This hollow shaft takes a belt's drive, up to 30 Nm, through a robot's forearm to a mitre gear, inside a larger tube that turns at another speed. Forward from the rear face of the first of three needle cups in that tube, the cups (bore 30 mm, 12 mm wide, without inner rings) start at 0, 138 and 1141 mm. The pulley's hub lies from −24 to −2 mm, and its belt pulls sideways with 790 N at −68 mm; a 30 x 47 x 9 mm ball bearing starts at 1172 mm, and the gear's 30 mm bore runs from 1181 to 1206 mm. A 15 mm rod turns inside, in needle cups of 21 mm outside diameter, with gear oil at the front end. Production is 300 a year.

Needles roll directly on this shaft, so its surface must be hard. Surface-hardened tube, as sold for linear guides, gives that without any heat treatment after cutting. Off the shelf it is ground to h6, at most 30.000 mm, which is too thin for the ball bearing's m5 seat of 30.008 to 30.017 mm. So it must be ordered from its maker with the outside ground to m5, one diameter for cups, bearing, pulley and gear. It is sawn to 1231 mm.

The overhung belt bends it most at the first cup: 790 N × 74 mm = 58 Nm, or about 28 MPa. Over its length 30 Nm twist it by 0.4°.

The 20.2 mm bore of the stock stays as drawn, except at the ends. There it is opened to 21 mm, 12 mm deep behind for one needle cup and 15 mm in front for a cup and a 3 mm seal against the gear oil.

Flat keys keep the seats to 3 mm deep. Even so, only 1.5 mm of wall remains where a seat lies over a cup, and that is the shaft's weakest place.

The model, in OpenSCAD:

```openscad
// A5 shaft. Its z runs forward, and the rear face of the outer tube's first needle cup lies at z = -82.

$fn = 96;

d = 30;
bore = 21;
drawn = 20.2;
start = -106;
end = 1125;
keys = [-94, 1111];
seal = 3;
seat = 12;
snug = 0.011;  // the wrist shafts are ground to m5 for their ball bearings
edge = 0.3;

// Width and length of the DIN 6885 key for a wrist shaft; its seat is 3 deep.
key_width = 8;
key_length = 18;
key_depth = 3;

module key_outline(w, length) {
    hull()
        for (side = [-1, 1])
            translate([0, side * (length - w) / 2])
                circle(d = w);
}

module keyseat(z) {
    translate([d / 2 - key_depth, 0, z])
        rotate([90, 0, 90])
            linear_extrude(height = d / 2 + key_depth)
                key_outline(key_width, key_length);
}

module tube() {
    r = (d + snug) / 2;
    rotate_extrude()
        polygon([
            [bore / 2, start],
            [r - edge, start],
            [r, start + edge],
            [r, end - edge],
            [r - edge, end],
            // needle cups sit in both ends, and a seal in front
            [bore / 2, end],
            [bore / 2, end - seat - seal],
            [drawn / 2, end - seat - seal],
            [drawn / 2, start + seat],
            [bore / 2, start + seat]
        ]);
}

difference() {
    tube();
    for (z = keys)
        keyseat(z);
}
```
